Design the piece that joins a bought wheel to its driven axle on a small four-wheeled outdoor robot.

Datum: the outer face of the axle's outer bearing. All distances run outward from it.

- Axle: 20 diameter to 38, then an M16 end with a nut and a 30 washer. The nut must clamp this piece against the bearing's inner ring, which is 28.6 across.
- Key: 6 × 6 × 22 with round ends, from 12 to 34, standing 2.5 above the axle.
- A lip seal for a 30 shaft sits from 0.5 to 7.5 in a fixed housing that ends at 8.
- Wheel disc: inner face at 34, 4 thick, centre hole 40, four M8 bolts on a 62 circle.
- Torque: 48 Nm steady, and 110 Nm at the peak if this wheel takes all the drive.
- Wheel load: 1,530 N with shock, 36 out.
- Mud and water; 40 a year.

One turned piece can seal, drive and centre the wheel, and C45 suits all three. At the peak the key presses on the hub with 110 Nm / 10 mm = 11 kN over 16 × 2.5 mm, or 275 MPa. That is acceptable only as a brief peak; steady running gives 120. Aluminium would have no reserve there.

The inner end is a 30 mm neck, chamfered to enter the seal, which runs directly on it. The keyway is broached right through and leaves 1.8 mm of wall under the seal, where no torque passes. It also gives water a way round the lip, shut only by bare metal at the washer and the bearing, so both faces of the washer are bedded in sealant at assembly, and the nut has a nylon ring, which shuts the thread.

Beyond the housing the body grows to 36, then to a 79 flange, 8 thick, with four tapped M8 holes. A 39.8 spigot centres the wheel, so the bolts only clamp. The hub is 40 long, 2 more than the axle's plain part, so the nut bears on the hub and not on the axle's step. Zinc plating keeps rust off all but the neck. There the lip and the mud would wear through the zinc and groove the soft steel. So the neck is induction-hardened to at least 55 HRC, as mud demands, about 1 mm deep, before the keyway is broached, lest the thin wall crack; then ground without lead to Ra 0.2 to 0.8 µm, and masked from the zinc; grease protects it. The model below gives the hub's shape, and its comments the neck's treatment and the washer's sealant.

CAD program (build123d, mm):

```python
"""Hub. Its neck runs in the lip seal, its spigot centres the rim.
z runs outward from the robot's centre plane; the brief's datum is at z = HUB_X = 233"""

from math import acos, cos, radians, sin, tan
from build123d import *

SHAFT_D = 20
BEARING_W = 14
BEARING_GAP = 15
INNER_BEARING_X = 190
OUTER_BEARING_X = INNER_BEARING_X + BEARING_W + BEARING_GAP
HUB_X = OUTER_BEARING_X + BEARING_W
HOUSING_END = 241
FLANGE_T = 8
SEAL_D = 30
RIM_X = 267
RIM_BORE = 40
HUB_END = 273
HUB_FLANGE = 80
WHEEL_PCD = 62
KEY_W = 6
KEY_RISE = 2.8


def polar(r, angle, about=(0, 0)):
    return about[0] + r * cos(radians(angle)), about[1] + r * sin(radians(angle))


def ring_of(pcd, about=(0, 0), first=45, count=4):
    return [polar(pcd / 2, first + 360 * k / count, about) for k in range(count)]


def outline(corners):
    """A face through corners (x, y), or (x, y, r) where the corner is rounded."""
    points, stops = [Vector(*c[:2]) for c in corners], []
    for k, corner in enumerate(corners):
        here, r = points[k], corner[2] if len(corner) > 2 else 0
        back, on = (points[k - 1] - here).normalized(), (points[(k + 1) % len(points)] - here).normalized()
        half = acos(max(-1, min(1, back.dot(on)))) / 2
        stops.append((here + back * (r / tan(half)), here + (back + on).normalized() * (r / sin(half) - r), here + on * (r / tan(half))) if r else (here,))
    arcs = [Edge.make_three_point_arc(*s) for s in stops if len(s) == 3]
    lines = [Edge.make_line(a[-1], b[0]) for a, b in zip(stops, stops[1:] + stops[:1]) if (a[-1] - b[0]).length > 1e-6]
    face = Face(Wire(arcs + lines))
    return face if face.normal_at().Z > 0 else -face


def turned(profile):
    """Revolves a profile of (diameter, z) about z."""
    revolve(Plane.XZ * outline([(p[0] / 2, *p[1:]) for p in profile]), Axis.Z)


def bore(points, d, plane=Plane.XY, depth=None):
    """Holes through all, or to a flat floor at depth under the plane."""
    drill = Solid.make_cylinder(d / 2, depth or 2000)
    add([drill.moved(plane.location * Pos(*p, -(depth or 1000))) for p in points], clean=False, mode=Mode.SUBTRACT)


def keyway_in_hub(d):
    Box(d / 2 + KEY_RISE, KEY_W, 2000, align=(Align.MIN, Align.CENTER, Align.CENTER), mode=Mode.SUBTRACT)


# The neck is induction-hardened to 55 HRC or more, about 1 deep, before the keyway is broached; then ground without lead to Ra 0.2 to 0.8, masked from the zinc, and greased
# The keyway leads past the lip: at assembly both faces of the axle's washer are bedded in sealant, under a nut with a nylon ring
flange, spigot = RIM_X - FLANGE_T, RIM_BORE - 0.2
with BuildPart() as part:
    turned([(SHAFT_D + 1, HUB_X), (SEAL_D - 2, HUB_X), (SEAL_D, HUB_X + 2), (SEAL_D, HOUSING_END + 3), (36, HOUSING_END + 6), (36, flange), (HUB_FLANGE - 1, flange), (HUB_FLANGE - 1, RIM_X),
            (spigot, RIM_X), (spigot, HUB_END - 1), (spigot - 2, HUB_END), (SHAFT_D + 1, HUB_END), (SHAFT_D, HUB_END - 0.5), (SHAFT_D, HUB_X + 0.5)])
    keyway_in_hub(SHAFT_D)
    bore(ring_of(WHEEL_PCD), 8)

result = part.part
```
